Each joint of a walking robot needs a link that grips a servo's two output discs and passes the motion to the next limb; with six joints in a robot and 500 robots a year, that makes 3,000. From the joint's axis and the servo's middle, the disc faces lie 25 mm to each side, the undriven one free to float 0.3 mm in or out; they are 20 mm across and have four M3 threads on a 14 mm circle, one of them in line with the limb, and a centre screw with a 7 mm head goes in after the link is on, while the next limb's flat face takes four M3 screws on a 10 mm square. Measured from the direction of the servo case's near end, the link swings 90° each way at hips and knees, and up to 125° to one side at the ankles. The case reaches 10 mm from the axis at its near end and broad sides and 30 mm at its motor end, with a cable plug standing 2.5 mm out of a broad side, and the link must carry 1.5 N m from one disc alone.

A U-shaped fork reaches both discs and leaves a flat web for the next limb. Laser-cut 5052-H32 sheet, folded twice, gives it without a press tool.

The cheeks are 50 mm apart inside, to match the disc faces, and 20 mm wide with round ends, like the discs. The folds hold the 50 mm to 0.3, which the floating disc takes up. An 8 mm eye passes the centre screw's 7 mm head.

The web's outer face is 27 mm from the axis. With the fork turned 90°, its inner face is 25 mm out and the plug ends at 12.5, so the cable has 12.5 mm, less the web screws' heads or nuts, in which to turn away. At the ankle, 35° further round, the web's inner edge stands 25 cos 35° - 10 sin 35° = 14.7 mm out over a case that reaches 10, so it clears by 4.7 mm; the screws' ends, 4 mm proud of the web, clear by 3.5.

Thickness follows from torsion. At a pair of web holes 20 - 2 x 3.2 = 13.6 mm is left, and 1.5 N m gives 3 x 1500 / (13.6 x 2²) = 83 MPa in shear. Yield is about 110 MPa; 1.5 mm sheet would reach 147.

The model, in OpenSCAD:

```openscad
// Long bracket. z = 0 is the web's outer face; the joint's axis runs along x at z = 27, and the servo's middle is at x = 0.

$fn = 96;
eps = 0.01;

SHEET = 2;
BEND_R = 2;
CHEEK_W = 20;
EYE_D = 8; // centre hole of every screw pattern
SCREW_CIRCLE = 14;
WEB_PITCH = 10; // the same pattern turned 45 degrees, in the web
M3_CLEAR = 3.2;
FORK_SPAN = 54;
FORK_REACH = 27;
CROSS = [[SCREW_CIRCLE / 2, 0], [0, SCREW_CIRCLE / 2], [-SCREW_CIRCLE / 2, 0], [0, -SCREW_CIRCLE / 2]];
SQUARE = [for (i = [-1, 1], j = [-1, 1]) [i * WEB_PITCH / 2, j * WEB_PITCH / 2]];

// A rectangle with round corners, standing on the x axis.
module rounded_rectangle(width, height, r) {
    offset(r = r) offset(delta = -r)
        translate([-width / 2, 0]) square([width, height]);
}

// A U on y = 0, open upward.
module u_section(span, height) {
    intersection() {
        difference() {
            rounded_rectangle(span, 2 * height, BEND_R + SHEET);
            translate([0, SHEET]) rounded_rectangle(span - 2 * SHEET, 2 * height, BEND_R);
        }
        translate([-span / 2 - eps, -eps]) square([span + 2 * eps, height + eps]);
    }
}

// The eye and the four screw holes around it.
module screw_pattern(points) {
    circle(d = EYE_D);
    for (p = points) translate(p) circle(d = M3_CLEAR);
}

// The bracket seen along x.
module cheek_profile() {
    difference() {
        union() {
            translate([-CHEEK_W / 2, -eps]) square([CHEEK_W, FORK_REACH + eps]);
            translate([0, FORK_REACH]) circle(d = CHEEK_W);
        }
        translate([0, FORK_REACH]) screw_pattern(CROSS);
    }
}

difference() {
    intersection() {
        rotate([90, 0, 0])
            linear_extrude(CHEEK_W + 2, center = true)
                u_section(FORK_SPAN, FORK_REACH + CHEEK_W / 2 + 1);
        rotate([90, 0, 90])
            linear_extrude(2 * FORK_SPAN, center = true)
                cheek_profile();
    }
    translate([0, 0, -eps])
        linear_extrude(SHEET + 2 * eps)
            screw_pattern(SQUARE);
}
```
